- Central case part of a micro servo: carries motor, potentiometer and gear axles. 200,000 a year.
- Datum: top face, z = 0; x = y = 0 at its centre. All axes at x = 0.
- Motor: 4 mm dia., 8 long, y = -4.0, from below. Its 1.66 mm pinion starts 0.45 ahead of its face and must cover z = 0.12 to 0.72.
- Gear pin: 0.8 mm, y = -0.1, held firmly, about 2 N sideways. The first gear (radius 3.38) runs on it from z = 0.12.
- Potentiometer: 6 mm body, 2.4 high, flat 2.7 from its axis toward +y; 0.8 mm shaft at y = 4.1. The second gear rests at z = 0.92 and passes thrust down.
- Axle spacing within 0.02 mm.
- Cover above: inside 7.1 × 15.3, with a post of 0.9 radius round each screw, down to z = 0. Shell below, at z = -6.5: 8.1 × 16.3 outside, with a lip 7.29 × 15.49, 0.5 high, open at the two screw corners.
- 1 mm screws pass at (3.12, 7.22) and (-3.12, -7.22).
- Board top at z = -8.65; its edges beyond x = ±2.7 are bare and must be kept from lifting.

The two bores that set the axle spacing belong in one piece, so I mould a PA6 box, open below, with a 0.6 mm deck on top and 0.7 mm walls.

The pin presses into a blind 0.78 mm hole, 1.72 mm deep, backed by a boss under the deck. The potentiometer's shaft runs in a 0.82 mm bore through a boss that rises to 0.92 mm and takes the thrust. That boss is cut away beside the first gear to leave 0.1 mm, and three ribs brace it on the other sides. Both bores have no draft.

The motor enters a sleeve with at least 0.06 mm of room a side for glue. Four crush ribs bite 0.01 mm into it and centre it without a jig. The potentiometer is centred by its shaft, so its seat only keys the flat.

A 0.5 mm lip places the cover with 0.02 mm a side. It is interrupted beside the first gear, whose 3.38 mm radius would hit the lip's inner face at 3.18 mm. Ribs on the side walls run down as fingers and stop 0.12 mm above the board.

CAD program (CadQuery, mm):

```python
"""Middle body."""

import cadquery as cq
from math import radians, tan

DRAFT = 0.5
LEAN = tan(radians(DRAFT))
CASE_W, CASE_L, CORNER_R = 8.0, 16.2, 0.7  # at the deck; the airframe's opening is 16.5 x 8.3
MIDDLE_H = 6.5
SEAM_Z = -MIDDLE_H
FIT, SLIP = 0.03, 0.06  # the long fingers start so far outside x = ±3.3 and must clear the shell's lip; play a side at the lower lip and for glue
GUIDE_PLAY = 0.02  # across the bores that place an axle, and a side at the lip that places the cover
LEAD_IN, INSIDE_R = 0.08, 0.2  # chamfers and inside corners
MOTOR_SPACING, PIN_SPACING = 3.9, 4.2
GEAR1_TIP_D = 6.76
OUTPUT_Y = (CASE_L - CASE_W) / 2
PIN_Y = OUTPUT_Y - PIN_SPACING
MOTOR_Y = PIN_Y - MOTOR_SPACING
PRESS = 0.02
GEAR1_FACE = 0.6
GEAR1_Z, WHEEL_GAP, TIP_GAP = 0.12, 0.2, 0.1  # the gap between wheels takes their end play and their tilt
GEAR2_Z = GEAR1_Z + GEAR1_FACE + WHEEL_GAP
COVER_WALL = 0.45
WALL = 0.7
DECK_T = 0.6
INNER_R = 0.3
RIB_T = 0.5
LIP_T, LIP_H, LIP_GAP = 0.35, 0.5, 4.8
DECK_GATE_Y, DECK_GATE_D = -7.0, 0.9
SEAM_CHAMFER = 0.08
SLEEVE_H, POT_SEAT_H, MOTOR_WEB, PINION_HOLE_D = 3.6, 2.0, 0.4, 1.9
CRUSH_R, CRUSH, CRUSH_H, CRUSH_LEAD = 0.25, 0.01, 2.8, 0.8  # four ribs centre the motor and bite so far into it
PIN_BOSS_D, THRUST_D, POT_BOSS_D = 1.8, 1.6, 1.8
FINGER_X, FINGER_W, FINGER_YS = 2.7, 0.9, (MOTOR_Y, 1.5)  # keep the board on its ledges
BOARD_PLAY = 0.12
SCREW_INSET = 0.88
SCREWS = [(end * (CASE_W / 2 - SCREW_INSET), end * (CASE_L / 2 - SCREW_INSET)) for end in (1, -1)]
SCREW_HOLE_D = 1.1
POST_R, LOWER_POST_R = 0.9, 1.0
PIN_D = 0.8
PIN_Z = -1.6
MOTOR_D = 4.0
POT_D = 6.0
POT_FLAT = 2.7
POT_SHAFT_D = 0.8
BOARD_T = 0.6
BOARD_Z = -9.25


def level(z):
    return cq.Workplane("XY", origin=(0, 0, z))


def case_outline(inset=0.0):
    return (
        cq.Sketch()
        .rect(CASE_W - 2 * inset, CASE_L - 2 * inset)
        .vertices()
        .fillet(max(CORNER_R - inset, INNER_R))
    )


def screw_corners(r):
    """The two screw corners, each rounded about its screw."""
    return (
        cq.Sketch()
        .push([(x + r * x / abs(x), y + r * y / abs(y)) for x, y in SCREWS])
        .rect(4 * r, 4 * r)
        .reset()
        .vertices()
        .fillet(r)
    )


def drafted(outline, root, end, angle=DRAFT):
    """An outline extruded from one height to another, narrowing toward its end."""
    return level(root).placeSketch(outline).extrude(end - root, taper=angle)


def drafted_disc(r, y, root, end):
    """A circle extruded from one height to another, narrowing toward its end."""
    h = abs(end - root)
    return cq.Workplane(
        obj=cq.Solid.makeCone(r, r - h * LEAN, h, cq.Vector(0, y, root), cq.Vector(0, 0, end - root))
    )


def core_pin(d, depth, lean=LEAN):
    """A moulded hole along +z: d at its middle, drafted, with a lead-in at its mouth."""
    r, slim = d / 2, depth * lean / 2
    return (
        cq.Workplane("XZ")
        .polyline([(0, 0), (r + slim + LEAD_IN, 0), (r + slim, LEAD_IN), (r - slim, depth), (0, depth)])
        .close()
        .revolve(360, (0, 0, 0), (0, 1, 0))
    )


def crush_rib():
    """Hangs from z = 0 and tapers into the wall, as a lead-in."""
    return (
        cq.Workplane("XZ")
        .polyline([(0, 0), (0, -CRUSH_H - CRUSH_LEAD), (CRUSH_R / 2, -CRUSH_H - CRUSH_LEAD), (CRUSH_R, -CRUSH_H), (CRUSH_R, 0)])
        .close()
        .revolve(360, (0, 0, 0), (0, 1, 0))
    )


def middle_room():
    """All that is hollow under the deck"""
    grown = MIDDLE_H * LEAN
    room = drafted(case_outline(WALL - grown), SEAM_Z, -DECK_T).edges(">Z").fillet(INSIDE_R)
    # rebate for the bottom shell's lip
    room = room.union(drafted(case_outline(WALL - grown - LIP_T), SEAM_Z, SEAM_Z + LIP_H + 2 * SLIP))
    room = room.cut(drafted(screw_corners(LOWER_POST_R), -DECK_T, SEAM_Z))
    # motor sleeve, tied to three walls and to the pin's boss
    sleeve_end = -DECK_T - SLEEVE_H
    end_tie = cq.Sketch().push([(0, (MOTOR_Y - CASE_L / 2) / 2)]).rect(RIB_T, CASE_L / 2 + MOTOR_Y)
    side_ties = cq.Sketch().push([(0, MOTOR_Y)]).rect(CASE_W, RIB_T)
    room = (
        room.cut(drafted_disc(MOTOR_D / 2 + SLIP + RIB_T, MOTOR_Y, -DECK_T, sleeve_end))
        .cut(drafted(end_tie, -DECK_T, sleeve_end))
        .cut(drafted(side_ties, -DECK_T, sleeve_end))
    )
    pin_boss = (
        level(-DECK_T)
        .center(0, PIN_Y)
        .circle(PIN_BOSS_D / 2)
        .extrude(PIN_Z)
        .union(level(-DECK_T).center(0, PIN_Y - PIN_BOSS_D / 2).rect(PIN_BOSS_D, PIN_BOSS_D).extrude(PIN_Z))
    )
    room = room.cut(pin_boss)
    # seat of the potentiometer, keyed by its flat; its shaft centres it
    room = room.cut(
        level(-DECK_T)
        .center(0, FINGER_YS[1] + FINGER_W / 4 + CASE_L / 4)
        .rect(CASE_W, CASE_L / 2)
        .extrude(-POT_SEAT_H)
    )
    play = SLIP + POT_SEAT_H * LEAN
    flat = cq.Sketch().push([(0, OUTPUT_Y + POT_FLAT + play - POT_D)]).rect(2 * POT_D, 2 * POT_D)
    room = room.union(
        drafted_disc(POT_D / 2 + play, OUTPUT_Y, -DECK_T - POT_SEAT_H, -DECK_T)
        .intersect(drafted(flat, -DECK_T - POT_SEAT_H, -DECK_T))
    )
    room = room.union(
        core_pin(MOTOR_D + 2 * SLIP + SLEEVE_H * LEAN, SLEEVE_H + DECK_T - MOTOR_WEB)
        .translate((0, MOTOR_Y, sleeve_end))
    )
    r = MOTOR_D / 2 - CRUSH + CRUSH_R
    for x, y in ((r, 0), (0, r), (-r, 0), (0, -r)):
        room = room.cut(crush_rib().translate((x, MOTOR_Y + y, -MOTOR_WEB)))
    return room


body = (
    drafted(case_outline(-MIDDLE_H * LEAN), SEAM_Z, 0)
    .edges("<Z")
    .chamfer(SEAM_CHAMFER)
    .cut(middle_room())
)

# ribs run down the side walls and end in fingers just over the board's edges
for inner, outer, end in ((FINGER_X, CASE_W / 2 - WALL + FIT, BOARD_Z + BOARD_T + BOARD_PLAY), (FINGER_X, CASE_W / 2 - WALL / 2, SEAM_Z + LIP_H + 2 * SLIP)):
    ribs = (
        cq.Sketch()
        .push([(side * (inner + outer) / 2, y) for side in (1, -1) for y in FINGER_YS])
        .rect(outer - inner, FINGER_W)
    )
    body = body.union(drafted(ribs, -DECK_T, end))

# lip that locates the cover, open beside gear 1, with a pad for the gate
lip = (
    drafted(case_outline(COVER_WALL + GUIDE_PLAY), 0, LIP_H, angle=0)
    .cut(drafted(case_outline(COVER_WALL + GUIDE_PLAY + LIP_T), 0, LIP_H, angle=0))
    .cut(drafted(screw_corners(POST_R + 2 * SLIP), 0, LIP_H, angle=0))
    .cut(level(0).center(0, PIN_Y).rect(CASE_W, LIP_GAP).extrude(LIP_H))
    .union(level(0).center(0, DECK_GATE_Y).circle(DECK_GATE_D / 2).extrude(LIP_H))
)
body = body.union(lip).edges(">Z").chamfer(LEAD_IN)

# gear pin: thrust boss and blind hole
body = body.union(level(0).center(0, PIN_Y).circle(THRUST_D / 2).extrude(GEAR1_Z))
body = body.cut(
    core_pin(PIN_D - PRESS, GEAR1_Z - PIN_Z, lean=0)
    .rotate((0, 0, 0), (1, 0, 0), 180)
    .translate((0, PIN_Y, GEAR1_Z))
)

# boss that guides the potentiometer's shaft and takes the output's thrust through gear 2, ribbed to the lip
body = body.union(
    level(0)
    .center(0, OUTPUT_Y)
    .circle(POT_BOSS_D / 2)
    .extrude(GEAR2_Z)
    .cut(level(0).center(0, PIN_Y).circle(GEAR1_TIP_D / 2 + TIP_GAP).extrude(GEAR2_Z))
)
rib_l = CASE_W / 2 - COVER_WALL - LIP_T / 2
body = body.union(level(0).center(0, OUTPUT_Y).rect(2 * rib_l, RIB_T).extrude(LIP_H))
body = body.union(level(0).center(0, OUTPUT_Y + rib_l / 2).rect(RIB_T, rib_l).extrude(LIP_H))
body = body.cut(
    core_pin(POT_SHAFT_D + GUIDE_PLAY, DECK_T + GEAR2_Z, lean=0).translate((0, OUTPUT_Y, -DECK_T))
)
body = body.cut(level(0).center(0, MOTOR_Y).circle(PINION_HOLE_D / 2).extrude(-DECK_T))
for x, y in SCREWS:
    body = body.cut(core_pin(SCREW_HOLE_D + MIDDLE_H * LEAN, MIDDLE_H).translate((x, y, SEAM_Z)))

result = body
```
